1,200 a year: the hand-operated lock of a folding drone arm. It must hold two round faces together in flight and free them without tools.

The datum is the joint face, with plus outward along the arm.
- Inner half: external thread M39 x 2 from -23 to -14, then a 36.4 mm diameter to -3, tapering to 34.8 mm at the face.
- Outer half: 36.4 mm diameter from 0 to 24, then a 45 degree cone down to the 30 mm arm at 27.2. An O-ring in a groove at 21 rubs on the lock to stop it shaking loose.
- A screw head on the arm, its near edge at 60, ends the outward slide. The lock must then be at least 7.5 mm clear of the face: the arm folds 90 degrees about a pivot in the face, 11 mm off its axis, and the lock's end has to pass the inner half's 18.2 mm radius.

Full thrust bends the joint with 36 N m. Keep the outside under 60 mm. Expect grit, rain and gloved hands.

I make it a union nut. The thread pulls on the inner half, and an internal 45 degree cone pushes on the outer one. Bending of 36 N m over the smaller face's 17.4 mm radius asks for about 2.1 kN. The 2 mm wall has 242 mm² of section, so the mean stress is only 9 MPa and 6061 is enough.

The sleeve is 52 mm long. Slid out to the screw head at 60, its inner end stands 8 mm past the face. The thread is 8 mm long but must leave all 9 mm of the inner half's, so four and a half turns free it. Behind it a 3 mm relief gives the threading tool its run-out.

A 36.5 mm bore guides the sleeve on both halves, and a 30.4 mm lip rides on the arm. Thread, bore and cone are turned in one chucking, so they share an axis and the cone pulls evenly. For gloves, one end grows to a grip, 48 mm in diameter and 10 mm long. The rest is 40.5 mm, to save mass. A wet glove slips on a smooth cylinder, so twelve flutes run along the grip, 5.9 mm wide and 1.5 mm deep. An 8 mm end mill cuts them, and they leave 2.7 mm of wall over the relief.

CAD program (CadQuery, mm):

```python
"""Lock sleeve. Z runs outward along the arm from the sleeve's inner end, which lies at -23 from the joint face when locked.

LOCK_FROM and PIN_X count from a shoulder of the inner half, 54 mm inward of the joint face.
"""

import cadquery as cq

LEAD_IN = 0.5
LOCK_D = 39
LOCK_FROM = 31
LOCK_THREAD_L = 8
LOCK_RELIEF = 3
PIN_X = 54
SLEEVE_L, SLEEVE_D, SLEEVE_BORE, SLEEVE_LIP_D, LOCK_RELIEF_D, GRIP_D, GRIP_L = 52, 40.5, 36.5, 30.4, 39.6, 48, 10
GRIP_FLUTES, GRIP_FLUTE_D, GRIP_FLUTE_DEPTH = 12, 8, 1.5
SEAT_D = 36.4
SEAT_END = 24


def sleeve_profile():
    grip, body = GRIP_D / 2, SLEEVE_D / 2
    return [(grip - 1, 0), (grip, 1), (grip, GRIP_L), (body, GRIP_L + grip - body), (body, SLEEVE_L - 1), (body - 1, SLEEVE_L)]


def sleeve_seat():
    """From the thread's relief on: lead-in, bore, cone, lip."""
    seat, lip, start, cone = SLEEVE_BORE / 2, SLEEVE_LIP_D / 2, LOCK_THREAD_L + LOCK_RELIEF, PIN_X + SEAT_END - LOCK_FROM + SEAT_D / 2
    return [(seat + 0.15, start), (seat, start + LEAD_IN), (seat, cone - seat), (lip, cone - lip), (lip, SLEEVE_L)]


crest, relief = LOCK_D / 2, LOCK_RELIEF_D / 2
sleeve = (
    cq.Workplane("XZ")
    .polyline([(crest, 0), *sleeve_profile(), *sleeve_seat()[::-1], (relief, LOCK_THREAD_L + LOCK_RELIEF), (relief, LOCK_THREAD_L), (crest, LOCK_THREAD_L)])
    .close()
    .revolve(360, (0, 0, 0), (0, 1, 0))
)

# for wet gloves; they run out on the slope behind the grip
flutes = (
    cq.Workplane("XY")
    .polarArray((GRIP_D + GRIP_FLUTE_D) / 2 - GRIP_FLUTE_DEPTH, 0, 360, GRIP_FLUTES)
    .circle(GRIP_FLUTE_D / 2)
    .extrude(SLEEVE_L, both=True)
)

result = sleeve.cut(flutes)
```
